- A robot's left hand, palm up, offering a tray. It should look like a real open hand, thumb outward.
- Datum: the wrist plane and the forearm's axis, which is level and points forward.
- Forearm core: 25 mm square tube reaching 62 mm past the wrist. It has an M4 thread on top at 52 mm and one below at 22 mm, in nuts whose heads are 6.9 mm across and stand 0.2 mm proud.
- Tray: its underside lies 25 mm above the axis. Its M4 screw passes down through the hand into the upper thread.
- Forearm cover: ends at the wrist, 18 mm inboard to 27 mm outboard of the axis and about 19 mm above and below.
- A 2.5 mm cable tie loops round the little finger, the innermost, at 106 mm.
- Load: 100 N down at the tray screw.
- 12 a year.

A sculpted shape at 12 a year calls for printing, in PETG. It is printed palm down, so the beads run along the fingers, which would otherwise snap between layers.

The load must not pass through the sculpture. A 14 mm post round the tray screw stands on the nut in the metal core and rises to the tray, 25 mm above the axis. At its foot 100 N presses on 21 mm2 of the nut's head, about 5 MPa. The socket for the core is 25.6 mm square and 63 mm deep, for 0.3 mm of play a side.

From below, a screw sits in an 8.5 mm well with its head 3.3 mm from the core. The palm starts just inside the cover's outline. Four fingers about 15 mm thick end 153 to 170 mm ahead, and their tips rise to the height of the tray's underside, so the hand seems to hold it.

The model, in CadQuery:

```python
"""Left hand, standing on its wrist plane: z runs forward along the forearm's axis, y is up and x outward."""

import cadquery as cq

CLEAR = {3: 3.4, 4: 4.5, 5: 5.5, 6: 6.6, 8: 9, 10: 11}  # ISO 273 medium
SHOULDER_Z = 1024
ARM_DROP = 200
CORE_W = 25
CORE_PLAY = 0.3
CORE_IN_HAND = 62
HAND_SCREW = 22
TRAY_SEAT, SEAT_D = 52, 14
PALM = [(0, -18, 26, -18, 19, 8), (32, -25, 37, -19, 22, 14), (66, -26, 42, -16, 21, 14), (98, -25, 41, -3, 17, 9)]  # along, from and to across, from and to in height, radius
FINGERS = [(-16.5, 146), (0, 158), (16.5, 163), (33, 156)]  # across, tip
FINGER_R, FINGER_ROOT, FINGER_JOINT = 7.6, 86, 28
THUMB = [(26, 3, 30, 11), (48, 10, 68, 9), (59, 15, 98, 7)]
TRAY_Z = 849

SEAT_H = TRAY_Z - SHOULDER_Z + ARM_DROP
COVER_SEAT = 3.3  # from the core to the head of a cover's screw


def rounded(width, height, radius, place):
    outline = cq.Workplane("XY", origin=place).rect(width, height).val()
    return outline.fillet2D(radius, outline.Vertices())


def digit(joints):
    """A finger: tapered bones between round knuckles, each given as x, y, z and radius."""
    finger = cq.Workplane()
    for a, b in zip(joints, joints[1:]):
        start, end = cq.Vector(*a[:3]), cq.Vector(*b[:3])
        bone = end - start
        finger = finger.union(cq.Solid.makeCone(a[3] - 0.4, b[3] - 0.4, bone.Length, start, bone))
        finger = finger.union(cq.Solid.makeSphere(b[3], end, bone, -90, 90, 360))
    return finger


def make_left_hand():
    way, tip_r = CORE_W + 2 * CORE_PLAY, FINGER_R - 0.6
    sections = [rounded(x1 - x0, y1 - y0, r, ((x0 + x1) / 2, (y0 + y1) / 2, z)) for z, x0, x1, y0, y1, r in PALM]
    hand = cq.Workplane(obj=cq.Solid.makeLoft(sections))
    for x, tip in FINGERS:
        hand = hand.union(digit([(x, 6, FINGER_ROOT, FINGER_R + 0.2), (x, 7, tip - FINGER_JOINT, FINGER_R), (x, SEAT_H - tip_r, tip, tip_r)]))
    hand = hand.union(digit(THUMB))

    tray_seat = cq.Workplane("ZX", origin=(0, CORE_W / 2, TRAY_SEAT))
    hand = hand.union(tray_seat.circle(SEAT_D / 2).extrude(SEAT_H - CORE_W / 2))
    hand = hand.cut(cq.Workplane("ZX", origin=(0, CORE_W / 2, TRAY_SEAT)).circle(CLEAR[4] / 2).extrude(SEAT_H))

    cover_screw_hole = (
        cq.Workplane("XZ", origin=(0, -CORE_W / 2, HAND_SCREW))
        .circle(CLEAR[4] / 2)
        .extrude(COVER_SEAT)
        .union(
            cq.Workplane("XZ", origin=(0, -CORE_W / 2 - COVER_SEAT, HAND_SCREW))
            .circle(8.5 / 2)
            .extrude(CORE_W - COVER_SEAT)
        )
    )
    hand = hand.cut(cover_screw_hole)
    return hand.cut(cq.Workplane("XY").box(way, way, CORE_IN_HAND + 1, centered=(True, True, False)))


result = make_left_hand()
```
